This is the bottom piece of a robot's pedestal. A steel tube, 152.4 mm outside with a 4.76 mm wall, stands on it, centred on the robot's axis, and is joined to it for good. Underneath is a flat steel plate with M8 threads on a 150 mm square about that axis. The screws are turned with a long key that comes straight down through holes in the pedestal's top, in line with the threads. Four screw heads of 13 mm stand on the plate below at ±155 and ±120 mm; keep clear of them. The robot can tip the pedestal with 400 N m in any direction. The place is dry. We build 24 a year.

The tube passes its tipping load to four screws that stand outside it. On the 150 mm square they lie 106 mm from the axis, 30 mm beyond the tube's wall, so a plate has to carry the load across in bending.

It is 12.7 mm mild steel, because it is welded to a steel tube. When the robot leans over a corner, one screw takes about 400 / 0.212 = 1.9 kN. Over 30 mm that is 57 N m, or 35 MPa if a 60 mm width carries it.

The plate is 200 mm square, which leaves 25 mm outside each screw and stays clear of the neighbouring heads. The M8 heads have 23 mm to the tube, enough for the weld and the key. A 100 mm hole opens the middle. The blank is laser-cut and drilled, and painted after welding.

The part in FreeCAD (millimetres):

```python
"""Pedestal foot."""

import FreeCAD as App
import Part
from FreeCAD import Vector

CLEAR = {3: 3.4, 4: 4.5, 5: 5.5, 6: 6.6, 8: 9, 10: 11}  # ISO 273 medium


def corners(dx, dy, z=0, x=0):
    """Places at the corners of a rectangle."""
    return [(x + i * dx / 2, j * dy / 2, z) for i, j in ((-1, -1), (1, -1), (1, 1), (-1, 1))]


HEAVY = 12.7
PEDESTAL_FOOT = 200
BASE_BOLTS = 150


def rod(d, z0, z1, at=(0, 0)):
    return Part.makeCylinder(d / 2, abs(z1 - z0), Vector(at[0], at[1], min(z0, z1)))


def block(x0, x1, y0, y1, z0, z1, r=0):
    """A block between two corners, its upright edges rounded by r."""
    box = Part.makeBox(abs(x1 - x0), abs(y1 - y0), abs(z1 - z0), Vector(min(x0, x1), min(y0, y1), min(z0, z1)))
    if not r:
        return box
    upright = [e for e in box.Edges if e.BoundBox.XLength < 0.01 and e.BoundBox.YLength < 0.01]
    return box.makeFillet(r, upright)


def slab(wide, high, z0, z1, r=0, at=(0, 0)):
    return block(at[0] - wide / 2, at[0] + wide / 2, at[1] - high / 2, at[1] + high / 2, z0, z1, r)


plate = slab(PEDESTAL_FOOT, PEDESTAL_FOOT, 0, HEAVY, 4)
plate = plate.cut([rod(CLEAR[8], 0, HEAVY, p) for p in corners(BASE_BOLTS, BASE_BOLTS)])
plate = plate.cut(rod(100, 0, HEAVY))

result = plate
Part.show(result)
```
